This is the lower body of a 91 g toy quadcopter, splashed and landed hard; 100,000 a year. From the centre of its underside (x forward, z up), it holds two 8.5 × 20 mm motors at x 37, y ±36, tops at z 12, thrust 0.34 N each, and guards their 53 mm propellers at z 16.5, within hull wells of radius 28.1 at z 8.5 and 30.3 at z 15. An 8 mm axle, on which two rear ducts of the same size tilt at y ±36, lies across x −37, z 12, its lug stopping 2.7 behind that axis; a 1.8 mm plunger slides behind it, its 4.4 mm spring pushing 6.2 N from x −51.6. A lid meets it at z 12 aft and 16.5 forward, arching up to 22.5 at x 30, with screws at x −25 and 25.5. It also takes the circuit board's screws at x ±17.6 (washers at z 6.2), a headlamp at x 32.6, z 21.9, a lamp on each guard, a battery plug's 3.6 × 7 neck at x 35.3, and a battery tray, 12.5 deep, screwed at y ±18.5.

So many seats have to agree that one ABS moulding carries them all, tub and front ducts together, opened along the motor axes. The tub has 1.1 mm sides and a 1 mm floor. Pillars, board posts, bulkhead and plunger guides rise from that floor, so they draw upward with the core.

Each ring has a 53.6 mm throat and a 60 mm lip, 0.3 mm inside the well. Three spokes carry the motor cup, and the inboard one, 3.8 × 3.4 mm, has a groove underneath for the leads. A ledge and two webs tie the ring to the tub.

The cups are slotted into three sprung legs with barbs, so motors snap in from below without screws. The legs run down to 12.6 mm below the datum and serve as landing feet. That is only 0.1 mm below the tray, which will share a hard landing.

CAD program (build123d, mm):

```python
"""Frame. Its underside lies at z 22.5, so heights here are 22.5 more than the brief's."""

import functools
import math
from build123d import *

ROTOR_X, ROTOR_Y = 37, 36
PIVOT_Z = 34.5  # tilt axis, and the seam between frame and canopy at the tail
WALL = 1
DRAFT = 1
RIB_DRAFT = 0.6
CUP_DRAFT = 0.55
LIP_R, LIP_Z, BRIM_Z = 30, 39, 38.4
THROAT_R, RING_Z = 26.8, 31
RING_OUTSIDE = [(THROAT_R + WALL, RING_Z), (28.45, 35), (LIP_R, BRIM_Z)]
RING_INSIDE = [(28.9, LIP_Z), (27.3, 35.3), (THROAT_R, RING_Z)]
SPOKE_LINE = [(3.8, 26.5), (16, 27.6), (27.4, 32.6)]
SPOKE_ANGLE = 124  # the front right duct's inboard spoke, from +x
SPOKE_W, SPOKE_H, MAIN_SPOKE_W, MAIN_SPOKE_H, MAIN_SPOKE_R = 2.3, 3, 3.8, 3.4, 0.6
SPOKE_FLARE, SPOKE_FLARE_SHARE = 5.4, 0.2  # the inboard spoke widens to the ring over its last fifth
TIE_WEB_ANGLE, TIE_WEB_T = 151.5, 1.3  # a web closes the end of the ledge that ties a front ring to the flank
RING_NOTCH_ANGLE, RING_NOTCH = 82, (2.6, 1)  # in the front rings' lower edges
LEAD_WAY = 1.7  # groove for a motor's two leads
CUP_R, CUP_TOP, CUP_MOUTH_R = 5.55, 35.6, 1.7
CUP_Z = 9.9  # the cups' legs are the feet that it lands on
CUP_PAD_W, CUP_PAD_R, CUP_WINDOW_W, CUP_WINDOW_Z, CUP_SLOT_ANGLE, CUP_SLOT_Z = 3.8, 6.1, 2.2, 32.4, 25, 23.3
MOTOR_D = 8.5
MOTOR_L = 20
MOTOR_TOP = 34.5
CAN_PRESS = 0.08
LAND_PRESS = 0.2
CUP_BARB, CUP_BARB_W = 0.4, 1.4
FLANK_R = 30.8  # the flanks follow the ducts
TUB_Y, TUB_Z, TUB_WALL, FLOOR = 22.5, 22.5, 1.1, 1
TAIL_X, TAIL_Y, TAIL_R, NOSE_X = -58, 5.6, 10, 45.5
SEAM_RAMP = (-17, -8)  # between these the seam climbs from the tilt axis to the ducts' lips
CHEEK = [(15, LIP_Z), (30, 45), (40.5, LIP_Z)]  # the frame's side rises into the canopy
AXLE_D = 8
AXLE_PLAY = 0.3
BED_X, STOP_Z, GUIDE_X = -42.8, 28.4, -48  # where the plunger's bed begins, the top of the upright stop, and the side guides
LUG_T = 5.4
PLUNGER_T = 1.8
PLUNGER_H = 10.6
GUIDE_PLAY = 0.15
SPRING_D = 4.4
SPRING_SEAT_X = -51.6
PILOT_D = 1.35
CLEAR_D = 1.9
HEAD_ROOM_D = 3.8
BOSS_D = 3.8
PILLAR_D = 5.9
PILOT_DEPTH, SPIGOT = 5.7, 0.8
BULKHEAD_X = -25
BODY_SCREWS = [(BULKHEAD_X, PIVOT_Z), (25.5, 46.5)]  # x, top of the frame's pillar
BOARD_SCREW_X, TRAY_SCREW_Y = 17.6, 18.5
BOARD_Z = 29.2
WASHER_T = 0.5
HEAD_LAMP_X = 32.6
HEAD_LAMP_Z = 44.4
LAMP_WEB_T = 1.2
SIDE_LAMP_ANGLE, SIDE_LAMP_Z, SIDE_LAMP, SIDE_LAMP_R = 141, 33.6, 2.6, 27.4
SEAL_W, SEAL_Y, SEAL_Z, ENTRY_W, ENTRY_Z = 2.4, 4.7, 31, 3.7, 33.4
WEEP_D, WEEPS = 2, [(-33, 0), (-6.5, -18.5), (-6.5, 18.5)]  # drain the tail and the board's room
PACK = [(-20.2, 13.9, 1.5), (25.4, 13.9, 2), (33.2, 6.5, 2)]
EAR_T = 1.2
OUTLET = (4.2, 8.6)
OUTLET_NECK = (3.6, 7, 2.4)


def slope(angle):
    return math.tan(math.radians(angle))


def both_sides(half):
    """A whole outline from the corners of its left half."""
    return half + [(x, -y, r) for x, y, r in reversed(half) if y]


def outline(corners, plane=Plane.XY):
    """A polygon through corners (x, y, radius), drawn on a plane."""
    if sum(a[0] * b[1] - b[0] * a[1] for a, b in zip(corners, corners[1:] + corners[:1])) < 0:
        corners = corners[::-1]
    edges, ends = [], []
    for k, (x, y, r) in enumerate(corners):
        corner = Vector(x, y)
        back, ahead = ((Vector(*corners[(k + step) % len(corners)][:2]) - corner).normalized() for step in (-1, 1))
        half = math.radians(back.get_angle(ahead)) / 2
        ends.append([corner + way * (r / math.tan(half)) for way in (back, ahead)])
        crown = corner + (back + ahead).normalized() * (r / math.sin(half) - r) if r else None
        edges.append([Edge.make_three_point_arc(ends[k][0], crown, ends[k][1])] if r else [])
    for k in range(len(corners)):
        edges[k].append(Edge.make_line(ends[k][1], ends[(k + 1) % len(corners)][0]))
    return plane * Face(Wire([edge for group in edges for edge in group]))


def polygon(points, plane=Plane.XY):
    return outline([(x, y, 0) for x, y in points], plane)


def turned(points, centre=(0, 0)):
    """A solid of revolution about an upright axis, from points (r, z)."""
    return Pos(*centre) * Solid.revolve(polygon(points, Plane.XZ), 360, Axis.Z)


def pair(shape):
    """A shape and its mirror image on the other side."""
    return [shape, shape.mirror(Plane.XZ)]


def drafted(face, z0, z1, angle=RIB_DRAFT):
    """A face of the XY plane, pulled from z0 to z1 and narrowing toward z1."""
    solid = Solid.extrude_taper(face, (0, 0, abs(z1 - z0)), angle)
    return Pos(0, 0, z0) * (solid if z1 > z0 else solid.mirror(Plane.XY))


def rib(x0, x1, y0, y1, z0, z1, angle=RIB_DRAFT):
    return drafted(polygon([(x0, y0), (x1, y0), (x1, y1), (x0, y1)]), z0, z1, angle)


def post(x, y, d, z0, z1, angle=RIB_DRAFT):
    """A round boss or core pin, d across at z1 and wider toward z0."""
    return turned([(0, z0), (d / 2 + abs(z1 - z0) * slope(angle), z0), (d / 2, z1), (0, z1)], (x, y))


def pilot(x, y, z0, z1):
    """A tapping screw's hole from its mouth at z0, with a lead-in."""
    way, taper = math.copysign(1, z1 - z0), abs(z1 - z0) / 2 * slope(RIB_DRAFT)
    return turned([(0, z0), (CLEAR_D / 2, z0), (PILOT_D / 2 + taper, z0 + 0.3 * way), (PILOT_D / 2 - taper, z1), (0, z1)], (x, y))


def inset(face, amount):
    return Face(face.outer_wire().offset_2d(-amount, kind=Kind.INTERSECTION)) if amount else face


def across(points, reach=45):
    """A side view (x, z), pulled through the whole width."""
    return Pos(0, -reach) * Solid.extrude(polygon(points, Plane.XZ), (0, 2 * reach, 0))


def about_front_duct(side, angle):
    """On a front duct's axis, turned by angle on the right side and the other way on the left."""
    return Location((ROTOR_X, side * ROTOR_Y, 0), (0, 0, -side * angle))


FRONT_DUCT = about_front_duct(-1, SPOKE_ANGLE)
SIDE_LAMP_PLACE = about_front_duct(-1, SIDE_LAMP_ANGLE) * Pos(SIDE_LAMP_R, 0, SIDE_LAMP_Z)
OUTLET_X = PACK[-1][0] + OUTLET[0] / 2
MOTOR_Z = MOTOR_TOP - MOTOR_L


def ring_bore(grow=0):
    """The room inside a duct's ring, reaching grow into its wall."""
    with BuildPart() as bore:
        with BuildSketch(Plane.XZ):
            with BuildLine():
                points = [(r + grow, z) for r, z in RING_INSIDE]
                ThreePointArc(*points)
                Polyline(points[-1], (points[-1][0], CUP_Z), (0, CUP_Z), (0, LIP_Z), points[0])
            make_face()
        revolve(axis=Axis.Z)
    return bore.part


def lead_way(roof=ENTRY_Z):
    """The groove under the inboard spoke, on through the ring and no higher than roof."""
    with BuildPart() as groove:
        with BuildSketch(Plane.XZ):
            with BuildLine():
                ThreePointArc(*SPOKE_LINE)
                Polyline(SPOKE_LINE[-1], (LIP_R, ENTRY_Z), (LIP_R, CUP_SLOT_Z + 1), (SPOKE_LINE[0][0], CUP_SLOT_Z + 1), SPOKE_LINE[0])
            make_face()
            with Locations((CUP_R + 0.1, 0)):
                Rectangle(LIP_R, roof, align=(Align.MIN, Align.MIN), mode=Mode.INTERSECT)
        extrude(amount=LEAD_WAY / 2, both=True)
    return groove.part


def cup_windows():
    """Three windows in the cup's shoulder; under each, the way down to a barb."""
    top, barb_z = CUP_TOP + 0.1, MOTOR_Z - 0.1
    taper = (top - barb_z) * slope(RIB_DRAFT)
    window = rib(CUP_MOUTH_R + 0.9, 6, -CUP_WINDOW_W / 2, CUP_WINDOW_W / 2, top, CUP_WINDOW_Z)
    way = rib(CUP_MOUTH_R + 0.95, (MOTOR_D - LAND_PRESS) / 2 + taper, -CUP_BARB_W / 2 - taper - 0.05, CUP_BARB_W / 2 + taper + 0.05, top, barb_z)
    return [Rot(0, 0, 120 * k) * (window + way) for k in range(3)]


@functools.cache
def duct(roof=ENTRY_Z):
    """A ring with three spokes and a motor cup; the inboard spoke points along +x, and its groove ends at the height roof."""
    waist, bore = SPOKE_LINE[0][1], (MOTOR_D - CAN_PRESS) / 2
    with BuildPart() as part:
        with BuildLine(Plane.XZ) as path:
            ThreePointArc(*SPOKE_LINE)
        start = Plane(path.line @ 0, x_dir=(0, 1, 0), z_dir=path.line % 0)
        with BuildSketch(start):
            Ellipse(SPOKE_W / 2, SPOKE_H / 2)
        thin = sweep(path=path.line, mode=Mode.PRIVATE)
        add([Rot(0, 0, angle) * thin for angle in (120, 240)])
        with BuildSketch(start):
            RectangleRounded(MAIN_SPOKE_W, MAIN_SPOKE_H, MAIN_SPOKE_R)
        sweep(path=path.line)
        for along, width in ((1 - SPOKE_FLARE_SHARE, MAIN_SPOKE_W - 0.2), (1, SPOKE_FLARE)):
            with BuildSketch(Plane(path.line @ along, x_dir=(0, 1, 0), z_dir=path.line % along)):
                RectangleRounded(width, MAIN_SPOKE_H - 0.2, MAIN_SPOKE_R)
        loft()
        add(ring_bore(WALL / 2), mode=Mode.INTERSECT)
        with BuildSketch(Plane.XZ):
            with BuildLine():
                ThreePointArc(*RING_OUTSIDE)
                Polyline(RING_OUTSIDE[-1], (LIP_R - 0.2, LIP_Z), RING_INSIDE[0])
                ThreePointArc(*RING_INSIDE)
                Line(RING_INSIDE[-1], RING_OUTSIDE[0])
            make_face()
        revolve(axis=Axis.Z)
        add(turned([(0, CUP_Z), (CUP_R - (waist - CUP_Z) * slope(CUP_DRAFT), CUP_Z), (CUP_R, waist), (CUP_R - 0.12, MOTOR_TOP), (CUP_R - 0.9, CUP_TOP), (0, CUP_TOP)]))
        for angle in (60, 180, 300):
            add(Rot(0, 0, angle) * rib(bore, CUP_PAD_R, -CUP_PAD_W / 2, CUP_PAD_W / 2, waist - 0.4, MOTOR_TOP - 1.2, DRAFT))
            add(Rot(0, 0, angle) * rib(CUP_PAD_R - 0.45, 7, -0.7, 0.7, MOTOR_TOP, waist + 1.2, DRAFT), mode=Mode.SUBTRACT)
        add(turned([(0, CUP_Z), (bore + (MOTOR_TOP - CUP_Z) * slope(CUP_DRAFT), CUP_Z), (bore, MOTOR_TOP), (CUP_MOUTH_R, MOTOR_TOP), (CUP_MOUTH_R, CUP_TOP), (0, CUP_TOP)]), mode=Mode.SUBTRACT)
        # Slots part the cup's foot into three sprung legs, each with a land that grips the can and a barb behind it; the leads leave by a slot
        tip, flank = MOTOR_D / 2 - CUP_BARB, CUP_BARB_W / 2 + (RING_Z - MOTOR_Z) * slope(RIB_DRAFT)
        barb = across([(tip, RING_Z), (tip, MOTOR_Z - 0.5), (CUP_R - 0.95, CUP_Z + 2), (CUP_R - 0.7, CUP_Z + 2), (CUP_R - 0.7, RING_Z)]) & rib(0, 6, -flank, flank, RING_Z, CUP_Z)
        add([Rot(0, 0, 120 * k) * barb for k in range(3)])
        slot = polygon([(r, side * r * slope(CUP_SLOT_ANGLE / 2)) for r, side in ((2, -1), (6, -1), (6, 1), (2, 1))])
        add([Rot(0, 0, 60 + 120 * k) * drafted(slot, CUP_Z, CUP_SLOT_Z) for k in range(3)], mode=Mode.SUBTRACT)
        add([*cup_windows(), lead_way(roof)], mode=Mode.SUBTRACT)
    return part.part


@functools.cache
def body_plan(half_width, flank=FLANK_R):
    """The body from above: a star between the four ducts, with tail and nose."""
    with BuildSketch() as plan:
        add(outline(both_sides([(TAIL_X, TAIL_Y, 3.5), (-ROTOR_X - 1, TAIL_Y, 0), (-20, half_width, 0), (20, half_width, 0), (ROTOR_X + 1, 6.4, 0), (NOSE_X, 3.6, 3)])))
        with GridLocations(2 * ROTOR_X, 2 * ROTOR_Y, 2, 2):
            Circle(flank, mode=Mode.SUBTRACT)
    return plan.sketch.face()


@functools.cache
def tub(wall=0, floor=0):
    """The lower body, or with a wall the room in it."""
    top = BODY_SCREWS[1][1] + 1 if wall else LIP_Z
    with BuildPart() as part:
        add(drafted(inset(body_plan(TUB_Y), wall - (top - LIP_Z) * slope(RIB_DRAFT)), top, TUB_Z + floor))
        side = [(TAIL_X + wall - 0.5, 50, 0), (TAIL_X + wall + 0.5, TUB_Z + floor, TAIL_R - wall), (50, TUB_Z + floor, 0), (50, 50, 0)]
        extrude(outline(side, Plane.XZ), TUB_Y + 1, both=True, mode=Mode.INTERSECT)
    return part.part


def cheek(play=0):
    with BuildPart() as arch:
        with BuildSketch(Plane.XZ):
            with BuildLine():
                rear, crown, front = (CHEEK[0][0] - 2 * play, LIP_Z), (CHEEK[1][0], CHEEK[1][1] + play), (CHEEK[2][0] + play, LIP_Z)
                Spline(rear, crown, front, tangents=((1, 0.45), (1, -1.1)))
                Line(front, rear)
            make_face()
        extrude(amount=TUB_Y, both=True)
    return arch.part


def axle_seat():
    return Solid.make_cylinder((AXLE_D + AXLE_PLAY) / 2, 16, Plane((-ROTOR_X, -8, PIVOT_Z), z_dir=(0, 1, 0)))


def lead_entry():
    """The slot in the flank where a front duct's leads go in, wide enough for their plugs; drawn about the duct's axis."""
    return rib(LIP_R - 0.6, FLANK_R + TUB_WALL + 0.8, -ENTRY_W / 2, ENTRY_W / 2, TUB_Z - 1, ENTRY_Z)


def frame_cores():
    """What is hollowed from below: screw wells, pilots, lead entries, and the notches in the rings."""
    cores = [post(x, 0, HEAD_ROOM_D, TUB_Z, z - SPIGOT - EAR_T) for x, z in BODY_SCREWS]
    cores += [post(x, 0, CLEAR_D, z - SPIGOT - EAR_T, z - SPIGOT) for x, z in BODY_SCREWS]
    cores += [pilot(0, side * TRAY_SCREW_Y, TUB_Z, TUB_Z + PILOT_DEPTH - 0.2) for side in (-1, 1)]
    cores += pair(FRONT_DUCT * lead_entry())
    cores += pair(SIDE_LAMP_PLACE * rib(-1.5, SIDE_LAMP - 0.2, -SIDE_LAMP / 2 - 0.1, SIDE_LAMP / 2 + 0.1, -5, SIDE_LAMP / 2))
    cores += pair(about_front_duct(-1, RING_NOTCH_ANGLE) * rib(THROAT_R - 1, THROAT_R + 2, -RING_NOTCH[0] / 2, RING_NOTCH[0] / 2, RING_Z - 0.5, RING_Z + RING_NOTCH[1], 5))
    return cores


def tenon_hole(size, z0, z1):
    """For the neck of the battery plug."""
    x, y = size[0] / 2 + 0.06, size[1] / 2 + 0.06
    return rib(OUTLET_X - x, OUTLET_X + x, -y, y, z0, z1)


def floor_holes():
    """The window for the plug's neck, and the weep holes."""
    return [tenon_hole(OUTLET_NECK, TUB_Z + OUTLET_NECK[2] + 0.1, TUB_Z), *(post(*at, WEEP_D, TUB_Z + FLOOR + 0.1, TUB_Z) for at in WEEPS)]


floor = TUB_Z + FLOOR
bed, slot = PIVOT_Z - PLUNGER_H / 2 - GUIDE_PLAY, PLUNGER_T / 2 + GUIDE_PLAY
web = LAMP_WEB_T / 2 + (HEAD_LAMP_Z - TUB_Z) * slope(RIB_DRAFT)
with BuildPart() as inside:
    # Pillars for the canopy's screws, bosses for board and tray, and the bulkhead before the hinge
    add([post(x, 0, PILLAR_D, TUB_Z, z) for x, z in BODY_SCREWS])
    add([post(side * BOARD_SCREW_X, 0, BOSS_D, TUB_Z, BOARD_Z - WASHER_T) for side in (-1, 1)])
    add([post(0, side * TRAY_SCREW_Y, BOSS_D - 0.3, TUB_Z, BOARD_Z - 0.2) for side in (-1, 1)])
    add(rib(BULKHEAD_X - 0.6, BULKHEAD_X + 0.6, -10, 10, TUB_Z, PIVOT_Z))
    add([post(x, 0, BOSS_D + 0.2, z, z - SPIGOT) for x, z in BODY_SCREWS], mode=Mode.SUBTRACT)
    add(pair(rib(BULKHEAD_X - 1, BULKHEAD_X + 1, SEAL_Y - SEAL_W / 2, SEAL_Y + SEAL_W / 2, PIVOT_Z, SEAL_Z)), mode=Mode.SUBTRACT)
    # A keel stops the ducts upright and is the plunger's bed; the plunger runs between two guides and the two halves of the spring's seat
    add(rib(BED_X - 1, -ROTOR_X - LUG_T / 2 + 0.05, -1.1, 1.1, TUB_Z, STOP_Z))
    add(rib(SPRING_SEAT_X - 1, BED_X, -0.7, 0.7, TUB_Z, bed))
    add(pair(rib(GUIDE_X - 0.7, GUIDE_X + 0.7, slot - 0.07, 6, TUB_Z, PIVOT_Z - SPRING_D / 2 - 0.3)))
    add(pair(rib(SPRING_SEAT_X - 1.4, SPRING_SEAT_X + 0.12, slot - 0.09, SPRING_D / 2 + 1, TUB_Z, PIVOT_Z + SPRING_D / 2 + 0.3)))
    add([rib(x - 0.6, x + 0.6, -6, 6, TUB_Z, bed - 0.2) for x in (GUIDE_X, SPRING_SEAT_X - 0.64)])
    # A collar round the neck of the bay's plug
    add(rib(OUTLET_X - OUTLET_NECK[0] / 2 - 1.3, OUTLET_X + OUTLET_NECK[0] / 2 + 1.3, -6, 6, TUB_Z, TUB_Z + OUTLET_NECK[2]))
    # The head lamp's legs straddle a web on the front pillar, and its flange stands against a step
    add(rib(BODY_SCREWS[1][0] + BOSS_D / 2 + 0.4, HEAD_LAMP_X + 0.6, -web, web, TUB_Z, HEAD_LAMP_Z))
    add(rib(BODY_SCREWS[1][0] + BOSS_D / 2 + 0.4, HEAD_LAMP_X - 2, -LAMP_WEB_T / 2, LAMP_WEB_T / 2, HEAD_LAMP_Z, HEAD_LAMP_Z + 0.8))
    add(tub(TUB_WALL / 2, FLOOR / 2), mode=Mode.INTERSECT)
with BuildPart() as frame:
    add(tub())
    add(drafted(body_plan(TUB_Y), LIP_Z, CHEEK[1][1] + 1) & cheek())
    add(across([(TAIL_X - 1, PIVOT_Z), (SEAM_RAMP[0], PIVOT_Z), (SEAM_RAMP[1], LIP_Z), (TAIL_X - 1, LIP_Z + 1)]), mode=Mode.SUBTRACT)
    # A ledge and two webs tie each front ring to the flank
    tie = turned([(LIP_R - 0.8, LIP_Z - 1.8), (FLANK_R + 0.5, LIP_Z - 1.8), (FLANK_R + 0.5, LIP_Z), (LIP_R - 0.8, LIP_Z)], (ROTOR_X, -ROTOR_Y))
    add(pair(tie & rib(0, ROTOR_X + 1, -TUB_Y + 1, 0, LIP_Z + 1, RING_Z, 2)))
    add(pair(FRONT_DUCT * rib(THROAT_R + 0.9, FLANK_R + 0.6, -ENTRY_W / 2 - 1.1, ENTRY_W / 2 + 1.1, LIP_Z - 1.6, RING_Z).cut(ring_bore(WALL / 2), lead_way())))
    end_web = rib(THROAT_R + 0.9, FLANK_R + 0.6, -TIE_WEB_T / 2, TIE_WEB_T / 2, LIP_Z, RING_Z + 0.3) - ring_bore(WALL / 2)
    add(pair(about_front_duct(-1, TIE_WEB_ANGLE) * end_web))
    add(tub(TUB_WALL, FLOOR), mode=Mode.SUBTRACT)
    add([inside.part, *pair(FRONT_DUCT * duct())])
    add([*frame_cores(), axle_seat()], mode=Mode.SUBTRACT)
    add([pilot(side * BOARD_SCREW_X, 0, BOARD_Z - WASHER_T, floor) for side in (-1, 1)], mode=Mode.SUBTRACT)
    add(floor_holes(), mode=Mode.SUBTRACT)

result = frame.part
```
